Design the link between a hoist's lower eye and the spreader that carries the load. The eye is a ring of 7.5 mm round section, 35 mm outside. A 12.7 mm pin passes through it and through your part; from under the pin's head to the centre of its 3.2 mm cotter hole is 55 mm. The ring must be free to rock on the pin.

The spreader is a bent 12 mm rod whose centreline has a 35 mm radius at the top. It must be captive once the pin is in, and still swing every way. Users also want somewhere to hook on a chain or a scale, with hooks up to 16 mm thick.

The load is 1,000 N, and 2,000 N in the overload test without any lasting bend. Outdoor use, rough handling, 5,000 a year.

A fork closed by the pin captures the rod without another fastener. I forge it in C45, since drop forging gives fork and eye in one piece without welds, and harden it to 26 HRC.

The legs are 11 mm round and stand 40 mm apart, centre to centre. Treating the fork's crown as a plain beam gives 2,000 × 40 / 4 / 131 mm³ = 153 MPa, far below what the hardened steel carries.

The ears are 12 mm thick and 28 mm apart, so the ring can rock between them. They measure 52 mm over the outside, which leaves the cotter clear. With the load on, about 24 mm stays free between ring and rod, so the spreader can swing.

Below the crown a 46 mm boss has a 19 mm hole for hooks, countersunk on both sides. The fork lies flat in the dies with 7 degrees of draft. The holes run across the dies' pull, so they are drilled, both ears in one line.

The model, in FreeCAD:

```python
"""Clevis. A forged fork with an eye. The spreader lies in the fork; the eye takes a chain or a scale.

The origin is on the pin's axis, midway between the ears: X runs along the pin, whose head bears 26 mm out, and the eye is toward -Y.
"""

import math

import FreeCAD as App
import Part
from FreeCAD import Vector


FORGE_DRAFT = 7
LEG_D, LEG_X, LEG_L, CLEVIS_EAR_D, CLEVIS_EAR_T = 11, 20, 36, 25, 12
EAR_FLARE = [(-4, 21), (-11, 17.5), (-18, 13), (-26, 10)]  # Y, width
RING_Y, RING_D, RING_T, RING_HOLE, RING_MOUTH = -72.5, 46, 14, 19, 23
PIN_HOLE = 13

ORIGIN = Vector(0, 0, 0)
X_AXIS = Vector(1, 0, 0)
Z_AXIS = Vector(0, 0, 1)


def forged_boss(d, thick):
    """A round-rimmed disc about X, with draft from the parting."""
    corner = thick / 2 - 1
    x, y = thick / 2 - corner, d / 2 - 0.1 - corner
    height = d / 2 + 1
    narrow = corner - height * math.tan(math.radians(FORGE_DRAFT))

    # Drafted flats, widest at the parting
    def hexagon(flat):
        top, middle = flat + narrow, flat + corner
        points = [(-top, -height), (top, -height), (middle, 0), (top, height), (-top, height), (-middle, 0)]
        return points + points[:1]

    sides = Part.Face(Part.makePolygon([Vector(u, -y, z) for u, z in hexagon(x)])).extrude(Vector(0, 2 * y, 0))
    ends = Part.Face(Part.makePolygon([Vector(-x, v, z) for v, z in hexagon(y)])).extrude(Vector(2 * x, 0, 0))

    # Drafted corners, a quarter of a cone above and below the parting
    corners = []
    for cx, cy, start in [(x, y, 0), (-x, y, 90), (-x, -y, 180), (x, -y, 270)]:
        upper = Part.makeCone(corner, narrow, height, Vector(cx, cy, 0), Z_AXIS, 90)
        lower = Part.makeCone(narrow, corner, height, Vector(cx, cy, -height), Z_AXIS, 90)
        corners += [cone.rotated(Vector(cx, cy, 0), Z_AXIS, start) for cone in (upper, lower)]
    boss = sides.multiFuse([ends] + corners)

    half, r = (thick + 1) / 2, thick / 2 - 0.5
    disc = Part.makeCylinder(d / 2, 2 * half, Vector(-half, 0, 0), X_AXIS)
    disc = disc.makeFillet(r, [e for e in disc.Edges if isinstance(e.Curve, Part.Circle)])
    return boss.common(disc.rotated(ORIGIN, X_AXIS, -90))


holes = True

flare = Part.makeLoft(
    [
        Part.Wire(
            Part.Ellipse(
                Vector(LEG_X, y, wide / 2), Vector(LEG_X + LEG_D / 2 - 0.6, y, 0), Vector(LEG_X, y, 0)
            ).toShape()
        )
        for y, wide in EAR_FLARE
    ],
    True,
    False,
    False,
    8,
)
ear = forged_boss(CLEVIS_EAR_D, CLEVIS_EAR_T).translated(Vector(LEG_X, 0, 0)).fuse(flare)
clevis = ear.fuse(ear.mirror(ORIGIN, X_AXIS))

right, left = Vector(LEG_X, -LEG_L, 0), Vector(-LEG_X, -LEG_L, 0)
leg = Part.Wire(
    [
        Part.makeLine(Vector(LEG_X, 0, 0), right),
        Part.Arc(right, Vector(0, -LEG_L - LEG_X, 0), left).toShape(),
        Part.makeLine(left, Vector(-LEG_X, 0, 0)),
    ]
)
section = Part.makeCircle(LEG_D / 2).rotated(ORIGIN, X_AXIS, 90).translated(Vector(LEG_X, 0, 0))
clevis = clevis.fuse(leg.makePipeShell([Part.Wire(section)], True, False))

ring = forged_boss(RING_D, RING_T).rotated(ORIGIN, X_AXIS, 180).translated(Vector(0, RING_Y, 0))
clevis = clevis.fuse(ring)

if holes:
    reach = LEG_X + CLEVIS_EAR_T
    clevis = clevis.cut(Part.makeCylinder(PIN_HOLE / 2, 2 * reach, Vector(-reach, 0, 0), X_AXIS))
    # The eye's hole lies across the dies' pull, so it is drilled and countersunk
    sink = (RING_MOUTH - RING_HOLE) / 2
    points = [
        (-RING_T / 2 - 1, 0),
        (-RING_T / 2 - 1, RING_MOUTH / 2),
        (-RING_T / 2, RING_MOUTH / 2),
        (-RING_T / 2 + sink, RING_HOLE / 2),
        (RING_T / 2 - sink, RING_HOLE / 2),
        (RING_T / 2, RING_MOUTH / 2),
        (RING_T / 2 + 1, RING_MOUTH / 2),
        (RING_T / 2 + 1, 0),
    ]
    outline = Part.makePolygon([Vector(x, RING_Y + y, 0) for x, y in points + points[:1]])
    eye = Part.Face(outline).revolve(Vector(0, RING_Y, 0), X_AXIS, 360)
    clevis = clevis.cut(eye)

result = clevis
Part.show(result)
```
